- Closes the open side of a small gearbox in a toy's foot and carries the far ends of its shafts.
- Datum: x from the foot's middle toward the gearbox's open side, y backwards from the ankle, z from the floor; mm. Shafts lie along x.
- The case offers three faces at x 14.4: bosses for 2.3 mm screws at (y, z) -20.5, 14 and -7.5, 7.7, and a plain post at 9, 22.5.
- Fixed 2 mm pins: -6.2, 18.0, ending at x 16.35; 1.7, 13.3, ending at 17.1; 10.9, 12.6, ending at 16.0. The gears on them reach x 13.5, 11.5 and 9.5.
- Wheel axle, 2 mm, turning at 183 rpm: 19, 10, ending at x 15.9. The third gear, 7.1 in radius, sweeps close by it.
- Motor shaft, 2 mm: -14, 13, ending at x 17.8.
- Tubes 8 across pass at -15.5, 26 and 18, 25. The shoe's wall begins at x 20 beside the cover's middle, but curves in to about 16.2 at the cover's top corner (10, 25) and to about 15.8 at its rear edge (21.6, 12). From it stand the ankle's bush, 7.6 across, at 0, 21, starting at x 16.2, and a 2.4 mm stud at -14, 19.6, starting at x 16.9.
- Tooth load at stall: 7.5 N at the axle. Greased.
- 200,000 a year.

Four shafts need holding in line, and the pins end at different depths. The cover is a flat ABS plate, 1.4 mm thick, with a collar for each shaft, moulded along x without side cores.

Inside, each pin's collar reaches to 0.2 mm from its gear, so it also keeps the gear in place. Outside, the collars close over the pin ends, so no pin can work its way out. The seats are 2.02 mm at the bottom and widen a little toward the gears, which helps the cover on over three pins at once.

The axle runs in a long sleeve from x 9.9 to 15.8. It cannot go deeper, because the third gear's rim passes over that spot at x 9.5. Greased steel in ABS is enough at 183 rpm.

The motor shaft passes through a free 3 mm hole, since the motor has its own bearings. The outline takes in both screws and the post, and stays clear of the two tubes. The plate ends 0.4 mm short of the ankle's bush, so it cannot grow thicker outward there. At the rear edge the plate as drawn has no clearance: the shoe's wall comes in level with its outer face, and the two can rub or hold the shoe's halves apart. The plate's outer edge must get a 0.8 mm bevel there, which leaves about 0.3 mm.

CAD program (FreeCAD, mm):

```python
"""Gear cover."""

import math
import FreeCAD as App
import Part
from FreeCAD import Vector


def polar(centre, radius, angle):
    return centre[0] + radius * math.cos(math.radians(angle)), centre[1] + radius * math.sin(math.radians(angle))


def bearing(a, b):
    return math.degrees(math.atan2(b[1] - a[1], b[0] - a[0]))


def between(a, b, radius):
    """The place at this radius from both a and b, on the right of the way from a to b."""
    return polar(a, radius, bearing(a, b) - math.degrees(math.acos(math.dist(a, b) / 2 / radius)))


RIB = 1.2
PLAY = 0.2
TUBE_DRAFT = 1.2
DRAFT = 0.7
LEAST_DRAFT = 0.55
CLEAR_D = 2.6
SHAFT_D = 2
SEAT_BORE = 2.02
GEAR_BORE = 2.1
COLLAR_D = 4
MODULE = 0.5
PINION_TEETH = 10
WHEEL_TEETH = 27
AXLE_TEETH = 24
GEAR_FACE = 1.5
GEAR_STEP = 2
PINION_FACE = 2.2
PIN_L = 12
SHORT_PIN_L = 8
STAGE = MODULE * (PINION_TEETH + WHEEL_TEETH) / 2
TYRE_D = 20
DRIVE_WHEEL = (19, TYRE_D / 2)
FOOT_MOTOR = (-14, 13)
FOOT_FIRST, FOOT_LAST = polar(FOOT_MOTOR, STAGE, 33), polar(DRIVE_WHEEL, MODULE * (PINION_TEETH + AXLE_TEETH) / 2, 162)
FOOT_PINS = [FOOT_FIRST, between(FOOT_FIRST, FOOT_LAST, STAGE), FOOT_LAST]
CASE_X = (4, 5.4)
MOTOR_WALL_X = (8.3, 9.6)
FOOT_TOP = 13.5
GEAR_COVER_X = (14.4, 15.8)
FOOT_PIN_SPANS = [(MOTOR_WALL_X[0] + 0.05, SHORT_PIN_L), (CASE_X[0] + 1.1, PIN_L), (CASE_X[0], PIN_L)]  # start and length
COVER_SCREWS = [(-20.5, 14), (-7.5, 7.7)]


def spot(axis, u, v, w):
    """The point w along an axis, at u, v across it: (y, z) across x, (x, z) across y, (x, y) across z."""
    return Vector(*{"x": (w, u, v), "y": (u, w, v), "z": (u, v, w)}[axis])


def wire(axis, outline, w):
    """A closed outline of lines and corner arcs, at w along the axis."""
    corners, runs = [spot(axis, u, v, w) for u, v, radius in outline], []
    for k, (u, v, radius) in enumerate(outline):
        here = corners[k]
        back, on = corners[k - 1] - here, corners[(k + 1) % len(corners)] - here
        angle = back.getAngle(on) / 2
        reach = min(radius / math.tan(angle), 0.49 * back.Length, 0.49 * on.Length)
        back.normalize()
        on.normalize()
        crown = (back + on).normalize() * (reach * (1 - math.sin(angle)) / math.cos(angle))
        runs.append([here + back * reach, here + crown, here + on * reach])
    edges = []
    for run, following in zip(runs, runs[1:] + runs[:1]):
        edges.append(Part.Arc(*run).toShape())
        edges.append(Part.LineSegment(run[-1], following[0]).toShape())
    return Part.Wire(edges)


def prism(axis, outline, start, end):
    """An outline drawn along an axis from start to end."""
    return Part.Face(wire(axis, outline, start)).extrude(spot(axis, 0, 0, end - start))


def barrel(axis, at, d, start, end, draft=0.0):
    """A round boss, pin or hole along an axis, d across at its start."""
    length, base, way = abs(end - start), spot(axis, *at, start), spot(axis, 0, 0, end - start)
    if draft:
        return Part.makeCone(d / 2, d / 2 + length * math.tan(math.radians(draft)), length, base, way)
    return Part.makeCylinder(d / 2, length, base, way)


def gear_faces(top, k):
    """Where the k-th compound gear of a train begins and ends."""
    return top - k * GEAR_STEP, top - k * GEAR_STEP - GEAR_FACE - PINION_FACE


x0, x1 = GEAR_COVER_X
cover = prism("x", ((-23.5, 10, 3), (-9, 4.5, 3), (21.6, 7, 2.5), (21.6, 13, 2.5), (10, 25, 2.5), (-9, 21.5, 3), (-23.5, 17, 3)), x0, x1)

bosses = [barrel("x", at, COLLAR_D, gear_faces(FOOT_TOP, k)[0] + PLAY, x0, DRAFT) for k, at in enumerate(FOOT_PINS)]
bosses.append(barrel("x", DRIVE_WHEEL, COLLAR_D + 0.2, gear_faces(FOOT_TOP, 2)[0] + 0.4, x0, TUBE_DRAFT))
bosses += [barrel("x", at, COLLAR_D + 0.1, x1, x + length + RIB, -DRAFT) for at, (x, length) in zip(FOOT_PINS, FOOT_PIN_SPANS)]
cover = cover.multiFuse(bosses).removeSplitter()

holes = [barrel("x", at, SEAT_BORE, x + length + 0.15, x + 1, LEAST_DRAFT) for at, (x, length) in zip(FOOT_PINS, FOOT_PIN_SPANS)]
holes += [barrel("x", DRIVE_WHEEL, GEAR_BORE, x1, 9, LEAST_DRAFT), barrel("x", FOOT_MOTOR, SHAFT_D + 1, x0, x1)]
holes += [barrel("x", at, CLEAR_D, x0, x1) for at in COVER_SCREWS]
for hole in holes:
    cover = cover.cut(hole)

result = cover.removeSplitter()
Part.show(result)
```
